In a drone's camera gimbal this arm turns with the roll motor and carries the tilt motor, whose rotor holds a 106 g camera ball that sweeps 32.5 mm round the tilt axis. The datum is where the two axes cross at right angles: the roll rotor's face lies 46 mm behind it, with a 7.98 mm pilot and two M2 screws at 7 mm radius, and the ball's rotor, 27.6 mm across at its rim, enters the arm from a plane 21 mm to the right. There the arm must hold a stator with a 10 mm bore, two flanged bearings of 8 mm with flange faces 8.8 mm apart, and a 27.8 mm circuit board under a cover, and stop a tooth on the rotor at 125° down and 45° up; seven wires up to 0.45 mm thick run from the roll axis to the tilt axis under cover, the motors give 0.06 N m at most, and 250 arms are needed a year.

The arm is a motor cup and a hub, joined by a bent bar that holds the wires. Milled from solid, most of the billet would be waste. I cast it in A356 by the lost-wax process, then machine the cup's inside and the hub's face, holes and cable slot.

The cup is 32 mm across and 17 long, bored to 28.5. Inside, a boss of 9.95 mm carries the stator, and its 8.02 mm bore takes both bearings with room for adhesive, so they share one setting. A curved way in the cup's floor gives the rotor's tooth its two stops.

The hub is 26 mm across and 7.5 thick, which leaves 6 mm between it and the sweeping ball. The bar is 14 x 6.5 mm and flares into both ends. A groove, 3.7 mm wide and 8.7 deep, takes the wires from the side, so that they are laid in along the bar, and leaves walls of 1.4 mm that still cast well.

CAD program (build123d, mm):

```python
"""Roll arm, drawn in the aircraft's frame: the roll and tilt axes cross at (0, -130.5, 82); -y is forward, -x is right and +z is up."""

import math
from build123d import *

X, Y, Z = Vector(1, 0, 0), Vector(0, 1, 0), Vector(0, 0, 1)
UP = (Align.CENTER, Align.CENTER, Align.MIN)
SIDES = (1, -1)
LEAD_IN = 0.3


def around(radius, *angles):
    return [(radius * math.cos(math.radians(a)), radius * math.sin(math.radians(a))) for a in angles]


GIMBAL_Z = 82
TILT_Y = -130.5
CUP_D = 32
CUP_BORE = 28.5
CUP_L = 17
COVER_T = 1.5
COVER_PLAY = 0.15
WEB_Z, BOSS_Z, STATOR_SEAT, STATOR_STOP = (5, 7), (-1.8, 7), 9.95, (12, 3.9)
BEARING_SEAT = 8.02
AXIS_BOARD_Z = 11.5
POST_X = 11.3
POST_BOSS = 5
COVER_Z = CUP_L - COVER_T
COVER_TAIL = 21
PHASE_AT = (7.8, 6)
PHASE_HOLE = 3
BELL_Z = (-5.5, 3.6)
BELL_SCREWS = around(7, 0, 180)
PILOT_D = 8
ROLL_RANGE = (-42, 42)
TILT_RANGE = (-125, 45)
BELL_TURNS = (0, 90, 0)
TOOTH_R = 12.1
TOOTH_D = 4.1
TOOTH_AT = 270
STOP_FLOOR = 4
STATOR_ROOM = 21.2
STOP_BALL, TRACK_R, TRACK_W, BALL_TRAVEL = 2, 12.8, 2.1, 163.5
ROLL_Y = -79
TILT_X = -21
ARM_W = 14
ARM_T = 6.5
ARM_EDGE = 1.2
ARM_BLEND = 3.5
GROOVE = 3.7
GROOVE_DEPTH = 8.7
SLOT_W, SLOT_Z_FLOOR = 3.4, 12  # from the board's room into the arm's groove
ARM_OFFSET = CUP_L - ARM_T / 2
HUB_FACE_Y, ROLL_HUB_D, ROLL_HUB_T = ROLL_Y + BELL_Z[0], 26, 7.5
ROLL_LINE_Y = HUB_FACE_Y - ROLL_HUB_T + ARM_T / 2
ROLL_PATH = [(TILT_X - ARM_OFFSET, TILT_Y + 10), (TILT_X - ARM_OFFSET, -102, 7), (-21, ROLL_LINE_Y, 7), (-10, ROLL_LINE_Y)]
ROLL_GROOVE_ENDS = (7.5, 3.2)
HUB_SLOT = (14.2, 5)


def outline(points, plane=Plane.XY):
    """A closed outline; a third number rounds that corner."""
    if sum(a[0] * b[1] - a[1] * b[0] for a, b in zip(points, points[1:] + points[:1])) < 0:
        points = points[::-1]
    with BuildSketch(plane) as sketch:
        Polygon(*[p[:2] for p in points], align=None)
        for u, v, radius in (p for p in points if len(p) > 2):
            fillet(sketch.vertices().sort_by_distance((u, v, 0))[0], radius)
    return sketch.sketch


def half_section(points):
    """The section of a round piece from (diameter, z); a third number reaches that point by an arc of that radius."""
    with BuildSketch(Plane.XZ) as sketch:
        with BuildLine():
            for a, b in zip(points, points[1:] + points[:1]):
                ends = (a[0] / 2, a[1]), (b[0] / 2, b[1])
                if len(b) > 2:
                    RadiusArc(*ends, -b[2])
                elif ends[0] != ends[1]:
                    Line(*ends)
        make_face()
    return sketch.sketch


def closed(profile, bore=0):
    """An outside profile, closed over the axis or a plain bore."""
    return [*profile, (bore, profile[-1][1]), (bore, profile[0][1])]


def beside(path, by):
    """A centre line with rounded bends, moved so far to its left."""
    points = [Vector(*p[:2]) for p in path]
    ways = [(b - a).normalized() for a, b in zip(points, points[1:])]
    line = []
    for p, given, a, b in zip(points, path, ways[:1] + ways, ways + ways[-1:]):
        q = p + Z.cross(a + b) * (by / (1 + a.dot(b)))
        line.append((q.X, q.Y, *[r - by * math.copysign(1, a.cross(b).Z) for r in given[2:]]))
    return line


def band(path, width, plane=Plane.XY):
    """A strip of even width along a centre line."""
    return outline(beside(path, width / 2) + beside(path, -width / 2)[::-1], plane)


def cup_floor():
    """The floor of the board's room, between the two posts."""
    with BuildSketch(Plane.XY.offset(WEB_Z[1])) as floor:
        Circle(CUP_BORE / 2)
        for i in SIDES:
            SlotCenterPoint((i * CUP_BORE / 2, 0), (i * POST_X, 0), POST_BOSS, mode=Mode.SUBTRACT)
        fillet([v for v in floor.vertices() if Vector(v).length > CUP_BORE / 2 - 0.01], 2)
    return floor.sketch


def cable_slot(end, plane):
    with BuildSketch(plane) as slot:
        SlotCenterPoint((0, end / 2), (0, end - SLOT_W / 2), SLOT_W)
    return slot.sketch


def cup_slot():
    return cable_slot(COVER_TAIL - 0.5, Plane.XY.offset(SLOT_Z_FLOOR))


def hub_slot(plane=Plane.XY):
    return cable_slot(HUB_SLOT[0], plane)


def arc_slot(radius, width, start, end, z):
    with BuildSketch(Plane.XY.offset(z)) as slot:
        with BuildLine():
            arc = CenterArc((0, 0), radius, start, end - start)
        SlotArc(arc, width)
    return slot.sketch


def ball_track():
    """The track of a loose stop ball, which only a pan motor's cup has; this arm has none."""
    half = BALL_TRAVEL - math.degrees((TRACK_W - STOP_BALL) / 2 / TRACK_R)
    return arc_slot(TRACK_R, TRACK_W, TOOTH_AT - 180 - half, TOOTH_AT - 180 + half, WEB_Z[0])


def motor_floor(axis):
    """The deep part of the motor's room in the pan (0), roll (1) or tilt cup (2): round the stator, and wherever the tooth runs."""
    with BuildSketch(Plane.XY.offset(STOP_FLOOR)) as floor:
        Circle((STATOR_ROOM if axis else CUP_BORE) / 2)
        if axis:
            add(arc_slot(TOOTH_R, TOOTH_D, *[TOOTH_AT + BELL_TURNS[axis] + end for end in (ROLL_RANGE, TILT_RANGE)[axis - 1]], 0))
        Circle(STATOR_STOP[0] / 2, mode=Mode.SUBTRACT)
    return floor.sketch


def cup_rooms(axis, skirt=0):
    """What is machined out of a motor cup: the motor's room round the stator boss, and the board's room with two posts."""
    with BuildPart() as rooms:
        revolve(half_section([(BEARING_SEAT, -skirt - 4), (CUP_BORE, -skirt - 4), (CUP_BORE, STOP_FLOOR), (STATOR_STOP[0], STOP_FLOOR), STATOR_STOP, (STATOR_SEAT, STATOR_STOP[1]), (STATOR_SEAT, BOSS_Z[0]), (BEARING_SEAT, BOSS_Z[0])]))
        extrude(motor_floor(axis), WEB_Z[0] - STOP_FLOOR, dir=Z)
        if not axis:
            extrude(ball_track(), STOP_BALL / 2, dir=Z)
        mouth = BEARING_SEAT + 2 * LEAD_IN
        revolve(half_section(closed([(mouth, -skirt - 4), (mouth, BOSS_Z[0]), (BEARING_SEAT, BOSS_Z[0] + LEAD_IN), (BEARING_SEAT, BOSS_Z[1] - LEAD_IN), (mouth, BOSS_Z[1])])))
        extrude(cup_floor(), AXIS_BOARD_Z - WEB_Z[1])
        with Locations((0, 0, AXIS_BOARD_Z)):
            Cylinder(CUP_BORE / 2, COVER_Z - AXIS_BOARD_Z, align=UP)
        extrude(cup_slot(), COVER_Z - SLOT_Z_FLOOR)
        with Locations((0, COVER_TAIL, COVER_Z - COVER_PLAY)):
            Box(CUP_D + 2, CUP_D + 8, 3, align=(Align.CENTER, Align.MAX, Align.MIN))
        with Locations([(i * POST_X, 0, STOP_FLOOR) for i in SIDES]):
            Cylinder(1, AXIS_BOARD_Z - STOP_FLOOR, align=UP)
        with Locations((*PHASE_AT, STOP_FLOOR)):
            Cylinder(PHASE_HOLE / 2, WEB_Z[1] - STOP_FLOOR, align=UP)
    return rooms.part


TILT_CUP = Plane((TILT_X, TILT_Y, GIMBAL_Z), x_dir=Z, z_dir=-X)
ROLL_SIDE = Plane.XY.offset(GIMBAL_Z + ARM_W / 2)
ROLL_HUB = Plane((0, HUB_FACE_Y, GIMBAL_Z), x_dir=Z, z_dir=-Y)


def shortened(path, start, end):
    """A centre line with so much taken off each end."""
    cut = lambda a, b, by: tuple(Vector(*a[:2]) + (Vector(*b[:2]) - Vector(*a[:2])).normalized() * by)[:2]
    return [cut(path[0], path[1], start), *path[1:-1], cut(path[-1], path[-2], end)]


def arm_groove(path, side, way, ends):
    with BuildPart() as groove:
        extrude(band(shortened(path, *ends), GROOVE, side), GROOVE_DEPTH, dir=way)
        fillet(groove.faces().sort_by(Axis((0, 0, 0), way))[-1].edges(), 0.6)
    return groove.part


def arm_bar(path, side, way, ends):
    """The bar between two motors, with a groove for the cable in one side."""
    with BuildPart() as bar:
        extrude(band(path, ARM_T, side), ARM_W, dir=way)
        far = bar.faces().sort_by(Axis((0, 0, 0), way))[-1]
        fillet([e for e in far.edges() if abs(e.length - ARM_T) > 1e-3], ARM_EDGE)
        add(arm_groove(path, side, way, ends), mode=Mode.SUBTRACT)
    return bar.part


def arm_root(diameter):
    """Where a bar flares into a cup or the hub; the bar runs along y, and its outer face is z = 0."""
    with BuildPart() as root:
        extrude(keyhole(diameter, ARM_W, diameter / 2 + 0.6, ARM_BLEND), -ARM_T)
        fillet([e for e in root.edges().filter_by(Plane.XY) if e.center().Y < diameter / 2 + 0.59], ARM_EDGE)
    return root.part


def cup_blank(skirt=0, stock=0):
    with BuildPart() as cup:
        add(Pos(0, 0, CUP_L) * arm_root(CUP_D))
        revolve(half_section(closed([(CUP_D, -skirt - stock), (CUP_D, CUP_L)])))
        revolve(half_section(closed([(STATOR_STOP[0], BOSS_Z[0] - stock), (STATOR_STOP[0], 1)])))
    return cup.part


def roll_arm_blank(stock=0):
    with BuildPart() as blank:
        add(arm_bar(ROLL_PATH, ROLL_SIDE, -Z, ROLL_GROOVE_ENDS))
        add(TILT_CUP * cup_blank(0, stock))
        add(ROLL_HUB.offset(ROLL_HUB_T) * arm_root(ROLL_HUB_D))
        with Locations(ROLL_HUB.offset(-stock)):
            Cylinder(ROLL_HUB_D / 2, ROLL_HUB_T + stock, align=UP)
    return blank.part


def keyhole(diameter, tail_w, tail_l, blend):
    with BuildSketch() as sketch:
        Circle(diameter / 2)
        Rectangle(tail_w, tail_l, align=(Align.CENTER, Align.MIN))
        fillet([v for v in sketch.vertices() if abs(abs(v.X) - tail_w / 2) < 1e-3 and v.Y < tail_l - 1], blend)
    return sketch.sketch


with BuildPart() as arm:
    add(roll_arm_blank())
    add(TILT_CUP * cup_rooms(2), mode=Mode.SUBTRACT)
    with BuildSketch(ROLL_HUB):
        Circle(PILOT_D / 2)
        with Locations(BELL_SCREWS):
            Circle(1)  # M2
    extrude(amount=ROLL_HUB_T, mode=Mode.SUBTRACT)
    extrude(hub_slot(ROLL_HUB.offset(ROLL_HUB_T)), -HUB_SLOT[1], mode=Mode.SUBTRACT)

result = arm.part
```
